Six pipettes hang by their finger hooks from this part, which the user turns by hand on a fixed column. It rests on a bush's flange, 24.5 mm across, whose top is the datum; the bush's sleeve is 18.1 mm across there and narrows about 0.5° a side up to 36.5 mm. A knob's flat underside, 28.5 mm across, is fixed at 39.2 mm and must not touch the turning part. The pipettes weigh 1.3 N each, with bodies up to 25 mm across and hooks up to 10 mm wide that reach 16 to 22 mm and mostly turn down 6 to 12 mm. They need 30 mm between bodies and must come free within a 20 mm lift. Drips and wiping liquid, including ethanol and bleach, must drain without reaching the bush. Yearly need: 20,000.

Hooks differ, so each of the six slots offers a plain saddle, not a clip. The crest is 38 mm from the axis and 25.5 mm up, and the pocket behind it is 14.5 mm deep: room for a long hook's 12 mm tip, and a lift below 20 mm. A nib in the pocket catches short and long hooks.

The body leans on a concave apron at 48 mm, which puts 25 mm bodies 35.5 mm apart. The short apron leaves an outward pull of about 0.9 of the weight on the hook. Friction between plastics holds only about 0.3 of the weight, so flat hooks slip off. Before the part is made, the aprons must reach 90 mm below the crest instead of 25.5 mm, which cuts the pull to 22.5 / 90 = 0.25 of the weight.

It is injection moulded in ABS as a hollow shell with 2.2 mm walls. Slots and aprons are drafted, and the parting steps down round the aprons, so the tool needs no slides. The hub is 38.5 mm long, 0.7 mm short of the knob. Its top stands 3 mm above a drained well and keeps pooled liquid out of the bore; each pocket has its own 3 mm drain. The bush's flange stands out 1.1 mm past the hub's foot, so liquid that runs down the hub reaches the bush. Drains within the well's round floor, 13.7 mm from the axis, would open only 1 mm from the hub's wall, and ethanol would cling across. So the well's three drains are 16 mm from the axis, each in a small bay of the well's wall and with a drip collar below it. The collars are 3 mm long, since ethanol can climb 2.4 mm on a wall; they stand 2.1 mm clear of the hub and end 1.3 mm outside the flange's edge. The bays open upwards and the collars point down, so they need no slides either.

The model, in FreeCAD, still has the short aprons:

```python
"""Head."""

import math
import FreeCAD as App
import Part
from FreeCAD import Vector

PLACES = 6
DRAFT = 1.5  # walls that have no slope of their own
FINE_DRAFT = 0.5  # ribs, hub, bore and the well's drains
ROOT_R = 0.5  # inside corners
RIB_T = 1.2
JOURNAL_D = 15.5
BUSH_WALL = 1.2
BUSH_PLAY = 0.2
HUB_L = 38.5
HUB_WALL = 2
HUB_TOP_D = 20
HEAD_D, CROWN_Z, CROWN_R, RIM_TOP_Z, RIM_Z, RIM_R = 134, 38.5, 300, 30, 17, 3
WELL_D, WELL_Z, EDGE_R = 31, 35.5, 1
POCKET_X, POCKET_W, POCKET_R = 22, 12.5, 4
FLARE_X, FLARE_ANGLE, FLARE_R = 30, 17, 15
CRADLE_R = 16  # takes pipette bodies to 28 across; their finger hooks follow no standard
APRON_X, CREST_Z, SADDLE_R, LIP_R, COVE_R = 48, 25.5, 10, 3, 2.5
APRON_TIP_W, APRON_ROOT_W, APRON_SIDE_R = 17.5, 33, 36
NIB_X, NIB_W, NIB_Z, NIB_R = 32, 7, 23.5, 0.5
HEAD_WALL, POCKET_Z, HUB_RIB_Z, DRAIN_D, DRAIN_X = 2.2, 11, 14, 3, 28
WELL_DRAINS, WELL_DRAIN_D, WELL_DRAIN_X = 3, 2.5, 16
DRIP_L = 3  # collars below the well's drains; ethanol can climb 2.4 on a wall
BUSH_BORE = JOURNAL_D + BUSH_PLAY
BORE_D = BUSH_BORE + 2 * BUSH_WALL + BUSH_PLAY
ORIGIN, AXIS = Vector(0, 0, 0), Vector(0, 0, 1)


def lean(height, angle=DRAFT):
    """How far a drafted face moves sideways over a height."""
    return height * math.tan(math.radians(angle))


def polar(length, angle, up=AXIS):
    """A step at an angle from +x towards up."""
    angle = math.radians(angle)
    return Vector(length * math.cos(angle), 0, 0) + up * (length * math.sin(angle))


def wire(*pieces):
    """A wire of lines (two points each) and arcs (three points each)."""
    return Part.Wire([(Part.LineSegment if len(piece) == 2 else Part.Arc)(*piece).toShape() for piece in pieces])


def arc_centre(start, end, radius):
    """Centre of an arc in the XZ plane that bulges to the left of its way."""
    chord = end - start
    right = Vector(chord.z, 0, -chord.x).normalize()
    return (start + end) * 0.5 + right * math.sqrt(radius**2 - chord.Length**2 / 4)


def arc_middle(start, end, centre):
    return centre + ((start + end) * 0.5 - centre).normalize() * (start - centre).Length


def around(shape, count=PLACES, first=0):
    """Copies of a shape, evenly spaced about the axis."""
    return [shape.rotated(ORIGIN, AXIS, first + i * 360 / count) for i in range(count)]


def circles_at(part, z):
    """The round edges at a height, smallest first."""
    edges = [e for e in part.Edges if not e.Degenerated and abs(e.CenterOfMass.z - z) < 0.01]
    return sorted([e for e in edges if type(e.Curve) == Part.Circle], key=lambda e: e.Curve.Radius)


def radial_rib(r_from, r_to, z_tip, z_root):
    tip, root = RIB_T / 2, RIB_T / 2 + lean(abs(z_root - z_tip), FINE_DRAFT)
    outline = [(-tip, z_tip), (tip, z_tip), (root, z_root), (-root, z_root), (-tip, z_tip)]
    face = Part.Face(Part.makePolygon([Vector(r_from, y, z) for y, z in outline]))
    return face.extrude(Vector(r_to - r_from, 0, 0))


def slot(wall):
    """The room of one pipette, along +x and grown by wall: a flared slot whose floor is apron, saddle and pocket."""
    half, far = POCKET_W / 2, HEAD_D / 2 + 5
    top = CROWN_Z + 1
    wide, tight = SADDLE_R + CRADLE_R, LIP_R + CRADLE_R
    radius = CRADLE_R + wall

    # the cradle's centre rises before the apron, arches over the saddle and drops into the pocket
    start = Vector(APRON_X + CRADLE_R + lean(1), 0, -1)
    rise = start + polar(CREST_Z - SADDLE_R + 1 + lean(wide), 90 + DRAFT)
    saddle = rise + polar(wide, 180 + DRAFT)
    lip = saddle + Vector(0, 0, wide - tight)
    drop = lip + polar(tight, 180 - DRAFT)
    path = wire(
        (start, rise),
        (rise, saddle + polar(wide, 45), saddle + polar(wide, 90)),
        (lip + polar(tight, 90), lip + polar(tight, 135), drop),
        (drop, drop + polar(drop.z - POCKET_Z + wall, 270 - DRAFT)),
    )

    def across(y, out):
        return start + Vector(0, y, 0) + polar(out, DRAFT)

    low, high, side = -CRADLE_R / 4, 5 * CRADLE_R / 4, 2 * CRADLE_R
    chord = math.sqrt(radius**2 - low**2)
    profile = wire(
        (across(-chord, low), across(0, -radius), across(chord, low)),
        (across(chord, low), across(side, low)),
        (across(side, low), across(side, high)),
        (across(side, high), across(-side, high)),
        (across(-side, high), across(-side, low)),
        (across(-side, low), across(-chord, low)),
    )
    cradle = path.makePipeShell([profile], True, False)

    def plan(z):
        """The slot's drafted outline at a height."""
        grow = wall - lean(top - z)
        y_dir = Vector(0, 1, 0)
        pocket = Vector(POCKET_X + POCKET_R, half - POCKET_R, z)
        flare = Vector(FLARE_X - lean(FLARE_R, FLARE_ANGLE / 2), half + FLARE_R, z)
        a = [pocket + polar(POCKET_R + grow, angle, y_dir) for angle in (180, 135, 90)]
        a += [flare + polar(FLARE_R - grow, angle - 90, y_dir) for angle in (0, FLARE_ANGLE / 2, FLARE_ANGLE)]
        run = far - a[5].x
        a.append(a[5] + Vector(run, lean(run, FLARE_ANGLE), 0))
        b = [Vector(p.x, -p.y, p.z) for p in a]
        return wire(
            (b[0], a[0]),
            (a[0], a[1], a[2]),
            (a[2], a[3]),
            (a[3], a[4], a[5]),
            (a[5], a[6]),
            (a[6], b[6]),
            (b[6], b[5]),
            (b[5], b[4], b[3]),
            (b[3], b[2]),
            (b[2], b[1], b[0]),
        )

    room = Part.makeLoft([plan(top), plan(-2)], True, True).common(cradle)

    def on_cradle(edge):
        return all(abs(path.distToShape(Part.Vertex(p))[0] - radius) < 0.01 for p in edge.discretize(3))

    # where the cradle meets the side walls
    coves = [e for e in room.Edges if abs(e.CenterOfMass.y) > 1 and on_cradle(e)]
    return room.makeFillet(COVE_R + wall, coves)


def nib(wall):
    """A step behind the saddle's lip, less wall: a short hook's tip catches on it, a long one's behind it."""
    length = APRON_X - SADDLE_R - NIB_X
    height = NIB_Z - POCKET_Z + HEAD_WALL
    top = NIB_Z - wall

    def outline(z):
        grow = lean(top - z)
        x1, x2 = NIB_X + wall - grow, NIB_X + wall + length + grow
        y = NIB_W / 2 - wall + grow
        return Part.makePolygon([Vector(x1, -y, z), Vector(x2, -y, z), Vector(x2, y, z), Vector(x1, y, z), Vector(x1, -y, z)])

    step = Part.makeLoft([outline(top), outline(top - height)], True, True)
    return step.makeFillet(NIB_R, [e for e in step.Edges if e.CenterOfMass.z > top - height + 1])


def head_body(wall=0):
    """The domed drum with its well, slots and nibs, as a solid; with wall, the room inside it."""
    rim, rim_r = HEAD_D / 2 - wall, RIM_R - wall
    well, floor = WELL_D / 2 + wall, WELL_Z - wall
    crown = Vector(well, 0, CROWN_Z - wall)
    edge = Vector(rim - lean(RIM_TOP_Z - RIM_Z), 0, RIM_TOP_Z - wall)
    base = Vector(rim + lean(RIM_Z), 0, 0)

    # Round between the dome and the rim
    centre = arc_centre(crown, edge, CROWN_R)
    up = (edge - base).normalize()
    inward = Vector(-up.z, 0, up.x)
    off = (edge - centre).dot(inward) + rim_r
    rim_centre = centre + inward * off + up * math.sqrt((CROWN_R - rim_r) ** 2 - off**2)
    on_rim = rim_centre - inward * rim_r
    on_dome = centre + (rim_centre - centre).normalize() * CROWN_R

    # Round at the foot of the well's wall
    gutter_x = well - lean(CROWN_Z - WELL_Z)
    gutter = Vector(gutter_x + lean(ROOT_R) - ROOT_R / math.cos(math.radians(DRAFT)), 0, floor + ROOT_R)
    on_wall, on_floor = gutter + polar(ROOT_R, -DRAFT), Vector(gutter.x, 0, floor)

    section = Part.Face(
        wire(
            (crown, on_wall),
            (on_wall, gutter + polar(ROOT_R, -45), on_floor),
            (on_floor, Vector(0, 0, floor)),
            (Vector(0, 0, floor), ORIGIN),
            (ORIGIN, base),
            (base, on_rim),
            (on_rim, rim_centre + polar(rim_r, 45), on_dome),
            (on_dome, arc_middle(on_dome, crown, centre), crown),
        )
    )
    section = section.rotated(ORIGIN, AXIS, 90)  # through a lobe
    body = section.revolve(ORIGIN, AXIS, 360)
    body = body.cut(around(slot(wall)))
    dome = [f for f in body.Faces if type(f.Surface) == Part.SurfaceOfRevolution]
    edges = [e for f in dome for e in f.Edges if type(e.Curve) == Part.BSplineCurve]
    body = body.makeFillet(ROOT_R if wall else EDGE_R, edges)
    return body.fuse(around(nib(wall)))


def above_parting():
    """All that lies above the head's lower edge, which steps down round each apron."""
    tip, root = Vector(APRON_TIP_W / 2, 0, 0), Vector(APRON_ROOT_W / 2, 0, RIM_Z)
    middle = arc_middle(tip, root, arc_centre(tip, root, APRON_SIDE_R))
    tip_2, middle_2, root_2 = [Vector(-p.x, 0, p.z) for p in (tip, middle, root)]
    outline = wire((root_2, root), (root, middle, tip), (tip, tip_2), (tip_2, middle_2, root_2))
    tongue = Part.Face(outline).rotated(ORIGIN, AXIS, 90).extrude(Vector(HEAD_D / 2 + 5, 0, 0))
    room = Part.makeCylinder(HEAD_D, HEAD_D, Vector(0, 0, RIM_Z))
    return room.multiFuse(around(tongue)).removeSplitter()


def well_drain(wall=0):
    """A drain of the well, grown by wall: from its drip collar's foot up through its bay."""
    foot, radius = WELL_Z - HEAD_WALL - DRIP_L, WELL_DRAIN_D / 2 + wall
    height = CROWN_Z + 1 - foot
    return Part.makeCone(radius, radius + lean(height, FINE_DRAFT), height, Vector(WELL_DRAIN_X, 0, foot))


hub, taper, root = BORE_D / 2 + HUB_WALL, lean(HUB_L, FINE_DRAFT), WELL_Z - HEAD_WALL / 2
# The room inside leaves the drip collars and the walls of their bays standing
room = head_body(HEAD_WALL).cut(around(well_drain(RIB_T), WELL_DRAINS, 180 / PLACES))
head = head_body().cut(room)
head = head.common(above_parting())

# Hub, tied to the pockets by ribs; its top is a kerb in the well
outline = [(0, 0), (hub, 0), (hub + taper, root), (HUB_TOP_D / 2, HUB_L), (0, HUB_L), (0, 0)]
section = Part.Face(Part.makePolygon([Vector(x, 0, z) for x, z in outline]))
head = head.fuse(section.revolve(ORIGIN, AXIS, 360))
head = head.makeFillet(ROOT_R, [circles_at(head, WELL_Z)[0]])
rib = radial_rib(hub - HUB_WALL / 2, POCKET_X - HEAD_WALL / 4, HUB_RIB_Z, root)
rib = rib.fuse(radial_rib((WELL_D + HEAD_WALL) / 2, POCKET_X - HEAD_WALL / 4, HUB_RIB_Z, CROWN_Z - HEAD_WALL / 2))
head = head.fuse(around(rib.removeSplitter()))
head = head.cut(Part.makeCone(BORE_D / 2, BORE_D / 2 - taper, HUB_L))

# Drains of the pockets and of the well, the latter with their bays
drain = Part.makeCylinder(DRAIN_D / 2, 2 * HEAD_WALL, Vector(DRAIN_X, 0, POCKET_Z + 1), Vector(0, 0, -1))
head = head.cut(around(drain) + around(well_drain(), WELL_DRAINS, 180 / PLACES))

result = head
Part.show(result)
```
